- Covers the opening through which a paint pump is taken out of a road robot.
- Datum: the lower edge of the sloping face it lies on, at mid-width; u across, v up the slope, in mm.
- Opening: u ±90, v 9 to 118.
- Threads in the face: M5 at u ±99, v 24 and 104.
- A 15 mm hose crosses the face at u -78, v 21, level, while the face slopes at 60 degrees. It stays connected when the cover comes off.
- The face is 222 wide and 134 long.
- The bay behind is drained and may get damp, but stones and direct spray must stay out.
- No load beyond handling. Road dirt, rain, paint.
- 200 a year.

The cover carries nothing, so a flat 1.5 mm sheet of 5052 is enough, laser cut and powder coated. There is no fold: four screws hold it against a flat face.

It measures 216 x 125 and overlaps the opening by 18 at the sides, 10 at the top and 6 at the bottom. The sides need the most, because the screws sit there.

The hose decides the shape. A closed hole would mean pulling the hose off for every look at the pump. A notch 24 wide, open at the lower edge, lets the cover slide up and away. On the slope the level hose cuts an ellipse 15 by 17.3, so it reaches v 30. The notch ends in a half round at v 38 and leaves 4.5 on each side. Alone, the notch leaves a gap of 4.5 beside the hose and 8 above it: the bay drains, but stones and direct spray get in. So a flap of 2 mm EPDM closes it, glued on the outside of the coated cover over u -102 to -56 and v 3 to 48 and cut away 11 wide round the screw head at u -99. The hose fills a 15 by 17.3 hole in the flap at u -78, v 22; that is 1 higher than in the face, because the level hose meets the flap further out. A slit runs from the hole to the lower edge, so that the cover still slides off. The flap is a piece of its own, so it is asked of the designer of the robot's seals in these sizes. The cover leaves it a glued edge of at least 10 beside and above the notch, except 3.5 at the screw head. The model below is the cover alone.

CAD program (build123d, mm):

```python
"""Chin door. The pump comes out through the opening behind it; the notch lets the door off while the hose stays on."""

from build123d import *

SIDES = (-1, 1)  # right, left
THIN = 1.5
CLEAR = {3: 3.4, 4: 4.5, 5: 5.5, 6: 6.6, 8: 9}
BULKHEAD_X = 190
PUMP_AT = Vector(BULKHEAD_X, -54, 170)
PUMP_INLET = Vector(31, -24, -48)
INLET_PORT = PUMP_AT + PUMP_INLET
CHIN_DOOR = (-108, 108, 3, 128)
CHIN_NOTCH = (24, 38)  # a slit rubber flap, a piece of its own, closes it round the hose
CHIN_SCREWS = [(s * 99, up) for up in (24, 104) for s in SIDES]


def outline(*corners):
    """A polygon; a corner (x, y, r) is rounded."""
    points = [c[:2] for c in corners]
    area = sum(a[0] * b[1] - b[0] * a[1] for a, b in zip(points, points[1:] + points[:1]))
    with BuildSketch() as sketch:
        Polygon(*(points if area > 0 else points[::-1]), align=None)
        for corner in corners:
            if len(corner) > 2 and corner[2]:
                fillet(sketch.vertices().sort_by_distance((*corner[:2], 0))[0], corner[2])
    return sketch.sketch


def panel(x0, x1, y0, y1, r=0):
    return outline((x0, y0, r), (x1, y0, r), (x1, y1, r), (x0, y1, r))


def holes(plane, points, diameter, depth):
    """Round holes that reach depth to each side of the plane."""
    with BuildSketch(plane) as sketch:
        with Locations(*points):
            Circle(diameter / 2)
    extrude(sketch.sketch, amount=depth, both=True, mode=Mode.SUBTRACT)


with BuildPart() as piece:
    extrude(panel(*CHIN_DOOR, 6), amount=THIN)
    holes(Plane.XY, CHIN_SCREWS, CLEAR[5], 3)
    with BuildSketch():
        with Locations((INLET_PORT.Y, 0)):
            SlotOverall(2 * CHIN_NOTCH[1], CHIN_NOTCH[0], rotation=90)
    extrude(amount=THIN, mode=Mode.SUBTRACT)

result = piece.part
```
